Design the removable lid of an incubator's equipment space, 400 a year: it lies on inward flanges, 2,032 mm above the floor, round a steel shell 965 mm wide and 737 mm deep. From the middle of the shell's front face, the flanges take 4.2 mm screws at x = ±458 mm with y = 58.5, 368.5 and 678.5, and at x = 0 with y = 26.5 and 710.5, while an earth wire comes up at (−330, 600). A 25 W blower motor, 84 mm in diameter, stands at (95, 511) with its top 43 mm below the lid, and its warm air must get out while a 12 mm test finger stays out; the outside is wiped with 70% ethanol.

The lid has to close the space and still let the motor breathe. It is a flat sheet of 1.2 mm DC01, powder coated. The flanges support it on all four sides, so it needs no folds of its own.

At 940 × 710 mm it stays 12.5 mm inside the shell at the sides and 13.5 mm at front and back, so a small error in the shell never leaves an edge overhanging.

Warm air rises, so the grille sits right above the motor. It has 14 × 12 holes of 6 mm at 9 mm pitch, a field of 123 × 105 mm over an 84 mm motor. The open area is 168 × 28.3 = 4,750 mm², and a 12 mm finger can't enter.

So many equal holes suit a turret punch with a standard round tool. The 3 mm webs between them are over twice the sheet's thickness and stay flat.

Eight 5 mm holes take the screws. A 4 mm hole takes an earth stud, because paint would insulate the lid from the shell.

CAD program (build123d, mm):

```python
"""Top cover."""

from build123d import *

UP, DOWN, FRONT, BACK, LEFT, RIGHT = (0, 0, 1), (0, 0, -1), (0, -1, 0), (0, 1, 0), (-1, 0, 0), (1, 0, 0)
CUT, HANDS = Mode.SUBTRACT, (-1, 1)
CLEAR = 5
DEPTH = 737
HEIGHT = 2032
UNDER = 72
SKIN = 1.2
REAR = DEPTH - SKIN
BASE_T = 3
DECK_T, DECK_TOP = 2, 1922  # component mount
COVER_W, COVER_D = 940, 710
GRILLE = (14, 12, 9, 6)
LINER_Z = (125, 1870)
DOOR_W = 916
DOOR_Y = -35
RAIL_VOID = (3, 19.5)
DOOR_EARTH_Z = 1600
HEAD_Z = (1807, 2014)
FAN_AT = (95, 511)
PLATE_T = 4
PLATE_GAP = 5
PLATE_TOP = LINER_Z[1] + PLATE_GAP + PLATE_T


def seats(out, points):
    """Places whose z axis points out of the work, as a screw's does."""
    return [Plane(p, x_dir=BACK if out[0] else RIGHT, z_dir=out).location for p in points]


EARTHS = [(piece, seats(way, [at])[0], wall) for piece, way, at, wall in [  # earth studs, from the far face of each piece
    ("Component mount", UP, (435, 650, DECK_TOP - DECK_T), DECK_T), ("Hinge stile", LEFT, (DOOR_W / 2, DOOR_Y, DOOR_EARTH_Z), RAIL_VOID[0]),
    ("Header", UP, (270, -45, HEAD_Z[0]), SKIN), ("Component mount", UP, (-380, 610, DECK_TOP - DECK_T), DECK_T),
    ("Left side", FRONT, (-462, REAR, 2000), SKIN), ("Right side", FRONT, (462, REAR, 2000), SKIN),
    ("Back panel", FRONT, (-390, DEPTH, 1950), SKIN), ("Top cover", DOWN, (-330, 600, HEIGHT + SKIN), SKIN),
    ("Blower plate", UP, (325, 595, PLATE_TOP - PLATE_T), PLATE_T), ("Base", UP, (372, 660, UNDER), BASE_T), ("Upper rail", BACK, (270, 0, 1990), SKIN)]]
STUDS = [place for _, place, _ in EARTHS]
COVER_SCREWS = seats(UP, [(x, DEPTH / 2 + y, HEIGHT + SKIN) for x, y in [(s * 458, y) for s in HANDS for y in (-310, 0, 310)] + [(0, -342), (0, 342)]])


def about(size, middle=0):
    return middle - size / 2, middle + size / 2


def holes(places, d, reach=10, within=Location()):
    with Locations(*[within.inverse() * p for p in places]):
        Cylinder(d / 2, 2 * reach, mode=CUT)


def strip(across, high, mode=Mode.ADD):
    with Locations((across[0], high[0])):
        Rectangle(across[1] - across[0], high[1] - high[0], align=Align.MIN, mode=mode)


columns, rows, pitch, hole = GRILLE
with BuildPart() as p:
    with BuildSketch(Plane.XY.offset(HEIGHT)):
        strip(about(COVER_W), about(COVER_D, DEPTH / 2))
        with Locations(FAN_AT), GridLocations(pitch, pitch, columns, rows):
            Circle(hole / 2, mode=CUT)
    extrude(amount=SKIN)
    holes(COVER_SCREWS, CLEAR)
    holes([STUDS[7]], 4)

result = p.part
```
